To sight a compass, the user raises this arm, looks through its slit at a distant mark, then glances down through its lens at the dial. From the case's axis and base, it turns on a fixed 4 mm tube 34.4 mm out and 7.25 mm up, between walls 12.1 mm apart that also hold a 0.5 mm spring washer at each side; folded, it lies on a ring 18.3 mm up, below lid screws that reach down to 21.4 mm. The lens is 10 mm across, 0.85 mm thick at its edge, and has a focal length of 60 mm; the scale lies 7.8 mm up and 18 mm beyond the axis, on the side away from the tube. It must stay at any angle up to about 74 degrees, be non-magnetic, and suit 50,000 compasses a year outdoors.

One strip of 1.2 mm brass C260 makes plate, leg and bearing in a progressive die. The foot is curled 295 degrees round the tube and reamed to 4.03 mm. At 11.1 mm wide it leaves each washer its 0.5 mm.

The lens sits nearly over the case's axis. Raised 60 degrees, it is about 57 mm from the scale, just inside its focal length, so the figure is upright and enlarged. A round paddle of 11.5 mm radius surrounds it, with a slit 1.2 mm wide and 5 mm long at the tip.

The lens lies in a 10.1 mm seat, 0.9 mm deep, on a ledge with a 9.2 mm opening. A ring punch then raises a lip 0.25 mm over its edge, so no retaining ring is needed. Folded, the plate's top is 19.5 mm up, 1.9 mm below the screws.

CAD program (CadQuery, mm):

```python
"""Lens arm."""

from math import cos, radians, sin, tan
import cadquery as cq

WALL = 1.2
LID_TOP = 24
RIVET_Z = 7.25
REAR_T = WALL
REAR_W = 14.5
REAR_Y = 39.1
AXLE_Y, AXLE_Z = 34.4, RIVET_Z
AXLE_HOLE = 4.03
WASHER_GAP = 0.5
ARM_T, ARM_W, ARM_BEND, ARM_LEAN = WALL, REAR_W - 2 * (REAR_T + WASHER_GAP), 1.2, 14
CURL_R, CURL_ANGLE = 1.95, 295  # as formed; it is then reamed to the tube
LENS_Y, LENS_D, SLIT_W, SLIT_L = 0.4, 10, 1.2, 5
PADDLE_R = 11.5  # round the lens
SEAT_D, SEAT_DEPTH, LEDGE_D = 10.1, 0.9, 9.2  # the lens lies on a ledge
STAKE_R, STAKE_W, STAKE_DEPTH, LIP = 5.6, 0.4, 0.35, 0.25
BEZEL_TOP = 18.3
ARM_TOP = BEZEL_TOP + ARM_T


def ray(centre, r, angle):
    return (centre[0] + r * cos(radians(angle)), centre[1] + r * sin(radians(angle)))


def arm_section():
    """From the tip: the plate on the bezel, the leaning leg, and the curl round the tube."""
    lean, r = radians(ARM_LEAN), CURL_R + ARM_T / 2
    leg = (BEZEL_TOP + ARM_T / 2 - AXLE_Z + r * sin(lean)) / cos(lean)
    corner = AXLE_Y - r * cos(lean) - leg * sin(lean)
    setback = (ARM_BEND + ARM_T / 2) * tan(radians(90 - ARM_LEAN) / 2)

    tip = LENS_Y - PADDLE_R
    bend = (corner - setback, BEZEL_TOP - ARM_BEND)
    bend_middle = (90 + ARM_LEAN) / 2
    axle = (AXLE_Y, AXLE_Z)
    curl_start = 180 + ARM_LEAN
    curl_middle, curl_end = curl_start + CURL_ANGLE / 2, curl_start + CURL_ANGLE
    return (
        cq.Workplane("YZ")
        .moveTo(tip, ARM_TOP)
        .lineTo(bend[0], ARM_TOP)
        .threePointArc(ray(bend, ARM_BEND + ARM_T, bend_middle), ray(bend, ARM_BEND + ARM_T, ARM_LEAN))
        .lineTo(*ray(axle, CURL_R, curl_start))
        .threePointArc(ray(axle, CURL_R, curl_middle), ray(axle, CURL_R, curl_end))
        .lineTo(*ray(axle, CURL_R + ARM_T, curl_end))
        .threePointArc(ray(axle, CURL_R + ARM_T, curl_middle), ray(axle, CURL_R + ARM_T, curl_start))
        .lineTo(*ray(bend, ARM_BEND, ARM_LEAN))
        .threePointArc(ray(bend, ARM_BEND, bend_middle), (bend[0], BEZEL_TOP))
        .lineTo(tip, BEZEL_TOP)
        .close()
    )


def arm_outline(length):
    """Paddle, neck and sighting slit, about the lens."""
    plane = cq.Workplane("XY", origin=(0, LENS_Y, 0))
    neck = plane.center(0, length / 2).rect(ARM_W, length).extrude(LID_TOP)
    slit = plane.center(0, -PADDLE_R).rect(SLIT_W, 2 * SLIT_L).extrude(LID_TOP)
    return (
        plane.circle(PADDLE_R)
        .extrude(LID_TOP)
        .union(neck)
        .edges("|Z")
        .filter(lambda e: PADDLE_R / 2 < e.Center().y - LENS_Y < PADDLE_R)
        .fillet(PADDLE_R / 2)
        .cut(slit)
    )


staked = True

axle_hole = (
    cq.Workplane("YZ")
    .center(AXLE_Y, AXLE_Z)
    .circle(AXLE_HOLE / 2)
    .extrude(2 * PADDLE_R, both=True)
)
arm = (
    arm_section()
    .extrude(2 * PADDLE_R, both=True)
    .intersect(arm_outline(REAR_Y))
    .cut(axle_hole)
    .copyWorkplane(cq.Workplane("XY", origin=(0, LENS_Y, ARM_TOP)))
    .pushPoints([(0, 0)])
    .cboreHole(LEDGE_D, SEAT_D, SEAT_DEPTH)
)

if staked:  # a ring punch raises a thin lip over the lens's edge
    lip = [(LENS_D / 2 - LIP, 0), (STAKE_R - STAKE_W / 2, 0), (LENS_D / 2, LIP)]
    groove = [(STAKE_R - STAKE_W / 2, 0), (STAKE_R, -STAKE_DEPTH), (STAKE_R + STAKE_W / 2, 0)]
    section = cq.Workplane("XZ", origin=(0, LENS_Y, ARM_TOP))
    arm = arm.union(section.polyline(lip).close().revolve(360, (0, 0, 0), (0, 1, 0)))
    arm = arm.cut(section.polyline(groove).close().revolve(360, (0, 0, 0), (0, 1, 0)))

result = arm
```
